- Shaft of a 3000 rpm servo motor, peak torque 2.9 N m. Stations run from the mounting face: + ahead, − behind.
- Hub: 19 j6 x 40, ending at +46, against a square shoulder at +6. Key 6 x 6 x 32; M6 end thread.
- Lip seal for 25 mm: −4.5 to +2.5, slipped on from the front.
- Front bearing 25 x 52 x 15: −24.2 to −9.2, held both ways.
- Rotor pack: bore 22 mm, −82 to −42, with a 5.9 mm tab reaching in to 9.4 mm from the axis. A 5 mm balance ring of 21.97 mm bore sits at each end. All are pressed on from the rear.
- Rear bearing 17 x 40 x 12: −108 to −96.
- Encoder: 1:10 taper, 9.25 mm at its mouth at −119, drawn in by an M4 screw.
- Load: 250 N across at +26, 100 N along the axis.
- 3,000 a year.

All the diameters step down to the rear from one collar, so the rotor parts can be pressed on in turn. C45 bar is turned, the keyways are milled and the journals ground.

The collar is 31 mm across. It stops the front bearing on one side and the front balance ring on the other. A circlip groove holds the bearing's other face. The 25 mm journal carries the seal as well, and ends in the hub's shoulder. An undercut of 18.5 mm, 2 mm wide, lets the hub seat squarely. Bending there is 250 × 20 / 622 = 8 MPa, so stiffness and standard fits set the sizes, not strength.

The rotor's seat is 22.02 mm, tight in both the pack and the rings. A shallow 6 mm keyway, open to the rear, takes the tab. Behind the rear bearing a 15 mm stub leaves nearly 3 mm of wall round the taper, just inside its chamfered mouth. The taper is 11 mm deep, with an M4 thread beyond it.

The model, in FreeCAD:

```python
"""Shaft."""

import math
import FreeCAD as App
import Part
from FreeCAD import Vector

PITCH = {2: 0.4, 3: 0.5, 4: 0.7, 5: 0.8, 6: 1.0}  # ISO metric coarse
DRILL_POINT = 140
LEAD_IN = 0.5
FLANGE_T = 14
PAD_H = 2
FRONT_SPIGOT_L = 8
FRAME_Z = -FLANGE_T - PAD_H
FRONT_SPIGOT_Z = FRAME_Z - FRONT_SPIGOT_L
FRONT_BEARING = (25, 52, 15, 33.6)  # 6205
REAR_BEARING = (17, 40, 12, 24.4)  # 6203
BEARING_FIT = 0.01
KEEPER_NIP = 0.2  # the front bearing stands this far out of the housing's bore, so that the plate screwed on behind it clamps even one that is 0.12 narrow
FRONT_BEARING_Z = FRONT_SPIGOT_Z - KEEPER_NIP
REAR_BEARING_Z = -108
CLIP_GROOVE_D = 23.9
CLIP_GROOVE_W = 1.3
SHEET_T, SHEETS = 0.5, 80
STACK_FRONT_Z = -42
STACK_L = SHEETS * SHEET_T
STACK_REAR_Z = STACK_FRONT_Z - STACK_L
ROTOR_BORE_D = 22
ROTOR_FIT = 0.02
CORE_KEYWAY_R = 9.3
RING_T = 5
SHAFT_D, SHAFT_END_Z, SHAFT_END_L, SHAFT_CHAMFER = 19, 46, 40, 1  # DIN 748 shaft end, 19 j6 x 40
UNDERCUT_D, UNDERCUT_W = 18.5, 2  # lets a hub seat on the square shoulder
KEY_W = 6
KEY_L = 32
KEYWAY_DEEP = 3.5
KEY_FROM_END = 3
END_THREAD = 16  # M6, for drawing a hub on
COLLAR_D, NECK_D, STUB_D, STUB_END_Z = 31, 21, 15, -119
TAPER_D, TAPER_L, TAPER, TAPER_ROOM, TAPER_THREAD = 9.25, 10, 1 / 10, 1, 10  # the usual self-locking 1:10 socket for a servo encoder
SHOULDER_Z = SHAFT_END_Z - SHAFT_END_L


def slope(degrees):
    return math.tan(math.radians(degrees))


def half_section(points):
    """A half section for revolving about Z, from (radius, z)."""
    corners = [Vector(r, 0, z) for r, z in points]
    return Part.Face(Part.makePolygon(corners + corners[:1]))


def revolve(section):
    """The solid of revolution of a half section about Z."""
    return section.revolve(Vector(0, 0, 0), Vector(0, 0, 1), 360)


def drill_depth(size, thread):
    """Full-diameter depth of the tapping hole under a thread of that depth."""
    return thread + 2 * PITCH[size]


def blind_thread(size, thread):
    """A tapped blind hole from z = 0 downward, with its tapping hole and the drill's point."""
    core, deep = (size - PITCH[size]) / 2, drill_depth(size, thread)
    return revolve(half_section([(0, 0), (size / 2, 0), (size / 2, -thread), (core, -thread), (core, -deep),
                                 (0, -deep - core / slope(DRILL_POINT / 2))]))


def keyway(x, low, high):
    """A round-ended slot along Z, from its floor at x outward; low and high are the centres of its ends."""
    r = KEY_W / 2
    outline = Part.Wire([
        Part.LineSegment(Vector(x, r, low), Vector(x, r, high)).toShape(),
        Part.Arc(Vector(x, r, high), Vector(x, 0, high + r), Vector(x, -r, high)).toShape(),
        Part.LineSegment(Vector(x, -r, high), Vector(x, -r, low)).toShape(),
        Part.Arc(Vector(x, -r, low), Vector(x, 0, low - r), Vector(x, r, low)).toShape(),
    ])
    return Part.Face(outline).extrude(Vector(KEY_W, 0, 0))


def shaft_front():
    """Outline from the output end to the collar; the slope behind the shoulder leads the seal's lip on."""
    end, seat = SHAFT_D / 2, (FRONT_BEARING[0] + BEARING_FIT) / 2
    return [(end - SHAFT_CHAMFER, SHAFT_END_Z), (end, SHAFT_END_Z - SHAFT_CHAMFER), (end, SHOULDER_Z), (seat - LEAD_IN, SHOULDER_Z),
            (seat, SHOULDER_Z - 3 * LEAD_IN), (seat, FRONT_BEARING_Z), (COLLAR_D / 2 - LEAD_IN, FRONT_BEARING_Z), (COLLAR_D / 2, FRONT_BEARING_Z - LEAD_IN)]


def shaft_rear():
    """Outline from the encoder's end to the collar."""
    stub, seat, core = STUB_D / 2, (REAR_BEARING[0] + BEARING_FIT) / 2, (ROTOR_BORE_D + ROTOR_FIT) / 2
    shoulder, core_end = REAR_BEARING_Z + REAR_BEARING[2], STACK_REAR_Z - RING_T - 1
    return [(stub - LEAD_IN, STUB_END_Z), (stub, STUB_END_Z + LEAD_IN), (stub, REAR_BEARING_Z - 1), (seat - LEAD_IN, REAR_BEARING_Z - 1),
            (seat, REAR_BEARING_Z - 1 + LEAD_IN), (seat, shoulder), (NECK_D / 2, shoulder), (NECK_D / 2, core_end - 1.5), (core, core_end),
            (core, STACK_FRONT_Z + RING_T), (COLLAR_D / 2, STACK_FRONT_Z + RING_T)]


def taper_at(depth):
    """Radius and station of the encoder's taper at that depth in the motor's shaft."""
    return (TAPER_D - depth * TAPER) / 2, STUB_END_Z + depth


def shaft_socket():
    """Outline of the taper socket, from its mouth inward."""
    return [(TAPER_D / 2 + LEAD_IN, STUB_END_Z), taper_at(LEAD_IN), taper_at(TAPER_L + TAPER_ROOM)]


groove, floor = FRONT_BEARING_Z + FRONT_BEARING[2], shaft_socket()[-1][1]
shaft = revolve(half_section([(0, SHAFT_END_Z), *shaft_front(), *shaft_rear()[::-1], *shaft_socket(), (0, floor)]))
for root, z, width in ((CLIP_GROOVE_D / 2, groove, CLIP_GROOVE_W), (UNDERCUT_D / 2, SHOULDER_Z, UNDERCUT_W)):
    shaft = shaft.cut(revolve(half_section([(root, z), (COLLAR_D / 2, z), (COLLAR_D / 2, z + width), (root, z + width)])))

key_top = SHAFT_END_Z - KEY_FROM_END
shaft = shaft.cut(keyway(SHAFT_D / 2 - KEYWAY_DEEP, key_top - KEY_L + KEY_W / 2, key_top - KEY_W / 2))

# for the rotor pack's tab; open to the rear
run_out = REAR_BEARING_Z + REAR_BEARING[2]
shaft = shaft.cut(keyway(CORE_KEYWAY_R, run_out, STACK_FRONT_Z))

shaft = shaft.cut(blind_thread(6, END_THREAD).translated(Vector(0, 0, SHAFT_END_Z)))
socket_thread = blind_thread(4, TAPER_THREAD).rotated(Vector(0, 0, 0), Vector(0, 1, 0), 180)
shaft = shaft.cut(socket_thread.translated(Vector(0, 0, floor)))

result = shaft.removeSplitter()
Part.show(result)
```
